This is the upper skin of a drone's right outer wing, from a joint part-way out to the wing tip. A carbon spar takes the bending; the skin keeps the air's shape and passes its load inward.

From the leading edge at the inboard end:

- Length 1,200 mm; straight leading edge; chord 570 mm inboard, 425 mm at the tip
- Rear half flat, at about 8° to the chord plane
- Backed by a glued foam core to 23 mm ahead of the aileron's hinge line, except over a servo pocket of 124 × 134 mm; 3 mm of rib edge inboard, a 20 mm spigot at the tip, and along the aileron a glued 4 mm plywood web, its rear face 18 mm ahead of the hinge line
- Meets the lower skin at the chord plane
- Aileron: 1,127 mm long, centred 590 mm out, hinge 408 mm aft there and swept 6.9° forward toward the tip; nose radius 10 mm; turns ±20° and grows up to 4 mm at an end when hot
- Air load: 1.6 kPa on average
- 70 °C in the sun, rain
- 40 a year, very light

Since foam supports nearly the whole surface, the skin can be thin. I take 0.5 mm polycarbonate. It keeps its stiffness at 70 °C and does not shatter when handled. Over about 0.51 m² every extra tenth of a millimetre would add about 61 g, far out on the wing.

Vacuum forming suits a wide, shallow shell at 40 a year and needs one mould. The piece is split from the lower skin at the chord plane, so it has no undercut and lifts straight off. It is then trimmed and painted.

The aileron's cut-out leaves 5 mm at each end, more than the 4 mm of growth. Its front lip lies 6 mm ahead of the hinge, so it covers part of the aileron's round nose. The two inner corners have a radius of 2 mm, because a sharp corner in thin sheet would start a crack. Short strips of trailing edge remain at both ends.

The model, in build123d:

```python
"""Tip skin upper right.

The origin is on the aircraft's middle plane, not at the skin's corner: the inboard end lies at x = -2000 and the tip at x = -3200,
y runs aft with the leading edge at y = -260, and z runs up from the chord plane. The left skin is drawn first, then mirrored.
"""

import functools
import math
from build123d import *

SEAM = 0.08  # half the bond line between two shells
BOND = 0.1  # bond line between a shell and what is glued into it
BOOM_X = 1117
BOOM_HALF = 55
WING_LE = -260
ROOT_CHORD = 670
TIP_CHORD = 425
SKIN = 0.5
ROOT_GAP = 0.3
ROOT_X = BOOM_X + BOOM_HALF + ROOT_GAP
SPLICE_X = 2000
TIP_X = 3200
UPPER, LOWER, EDGE = 8, 4, SKIN + BOND  # angles of the flat rear faces; half the thickness of a trailing edge
SWEEP = math.degrees(math.atan((ROOT_CHORD - TIP_CHORD) / (TIP_X - ROOT_X)))
WEDGE = 6
FLAP_CHORD = 90
FLAP_GAP = 5
COVE = 6
HORN_THICK = 3
AILERON_X = 2590
AILERON_HALF = 562


def cos(degrees):
    return math.cos(math.radians(degrees))


def tan(degrees):
    return math.tan(math.radians(degrees))


def spline(points):
    return Edge.make_spline([Vector(p) for p in points], parameters=[float(k) for k in range(len(points))])


def lines(*points):
    return [Edge.make_line(a, b) for a, b in zip(points, points[1:])]


def foil(chord, slope, flat, wall=0, count=16):
    """One side of an aerofoil, wall inside the skin: (y, height) from the nose to where its flat rear face begins."""
    run, high = chord - flat, EDGE + flat * slope
    back = 0.38 * min(run, flat)
    guides = [Vector(p) for p in ((0, 0), (0, 0.42 * high + 0.08 * back), (0.22 * run, 1.1 * high), (run - back, high + back * slope), (run, high))]
    points = []
    for k in range(count + 1):
        t, level = k / count, guides
        while len(level) > 2:
            level = [a + (b - a) * t for a, b in zip(level, level[1:])]
        way = level[1] - level[0]
        p = level[0] + way * t + Vector(way.Y, -way.X).normalized() * wall
        points.append((p.X, p.Y))
    return points


def flat_height(chord, slope, y, wall=0):
    return EDGE + (chord - y) * slope - wall * math.hypot(1, slope)


def half_foil(chord, slope, flat, wall, floor, count=16):
    """One side closed at the floor: the curved part, and the corners behind it."""
    curve = foil(chord, slope, flat, wall, count)
    curve[0] = (curve[0][0], floor)
    return curve, [(chord + (flat_height(chord, slope, chord, wall) - floor) / slope, floor)] if wall else [(chord, EDGE), (chord, floor)]


def half_section(plane, chord, slope, flat, wall, side):
    curve, rear = ([plane.from_local_coords((y, side * h)) for y, h in part] for part in half_foil(chord, slope, flat, wall, 0 if wall else SEAM))
    return Wire([spline(curve), *lines(curve[-1], *rear, curve[0])])


def wing_chord(x):
    return ROOT_CHORD - max(x - ROOT_X, 0) * tan(SWEEP)


def wing_slopes(x):
    return [tan(angle) * (cos(SWEEP) if x > BOOM_X else 1) for angle in (UPPER, LOWER)]


def wing_plane(x):
    return Plane(origin=(x, WING_LE, 0), x_dir=(0, 1, 0), z_dir=(1, 0, 0))


def wing_foil(x, side):
    """Plane, chord, slope and flat length of the upper (1) or lower (-1) side at x."""
    return wing_plane(x), wing_chord(x), wing_slopes(x)[side < 0], wing_chord(x) / 2


def panel(foil_at, places, wall, side):
    """One side of a wing or tail panel through these places; with a wall, the room in it, which runs past both ends."""
    past = 2 * bool(wall)
    return Solid.make_loft([half_section(*foil_at(s, side), wall, side) for s in (places[0] - past, *places[1:-1], places[-1] + past)], ruled=True)


def aileron_hinge(side):
    """The hinge line at the middle of the aileron's length, in the coordinates of the wing."""
    y = WING_LE + wing_chord(AILERON_X) - FLAP_CHORD / cos(SWEEP)
    return Pos(side * AILERON_X, y, FLAP_CHORD * tan(UPPER - WEDGE)) * Rot(0, 0, -side * SWEEP) * Rot(WEDGE - UPPER, 0, 0)


def cove_corners(hinge, before, after):
    """The cut-out for a control surface in a skin: the corners of its two ends, at the skin's lip and behind the trailing edge."""
    a, b = -before - HORN_THICK / 2 - FLAP_GAP, after + HORN_THICK / 2 + FLAP_GAP
    return [(hinge * Pos(x, y, z)).position for x, y, z in ((a, FLAP_CHORD + 30, 0), (a, -COVE, 0), (b, -COVE, 0), (b, FLAP_CHORD + 30, 0))]


def cove(hinge, before, after, up):
    up = Vector(up)
    points = [p - up * (p.dot(up) + 50) for p in cove_corners(hinge, before, after)]
    face = Face(Wire.make_polygon(points))
    return Solid.extrude(face.fillet_2d(2, [v for v in face.vertices() if min((Vector(v) - p).length for p in points[1:3]) < 0.01]), up * 100)


OUTER_SPAN = (SPLICE_X + SEAM, TIP_X - SEAM)


def make_skin(foil_at, span, side, cuts=()):
    with BuildPart() as skin:
        add(panel(foil_at, span, 0, side))
        add(panel(foil_at, span, SKIN, side), mode=Mode.SUBTRACT)
        for cut in cuts:
            add(cut, mode=Mode.SUBTRACT)
    return skin.part


@functools.cache
def make_tip_skin_upper_left():
    return make_skin(wing_foil, OUTER_SPAN, 1, [cove(aileron_hinge(1), AILERON_HALF, AILERON_HALF, (0, 0, 1))])


result = mirror(make_tip_skin_upper_left(), Plane.YZ)
```
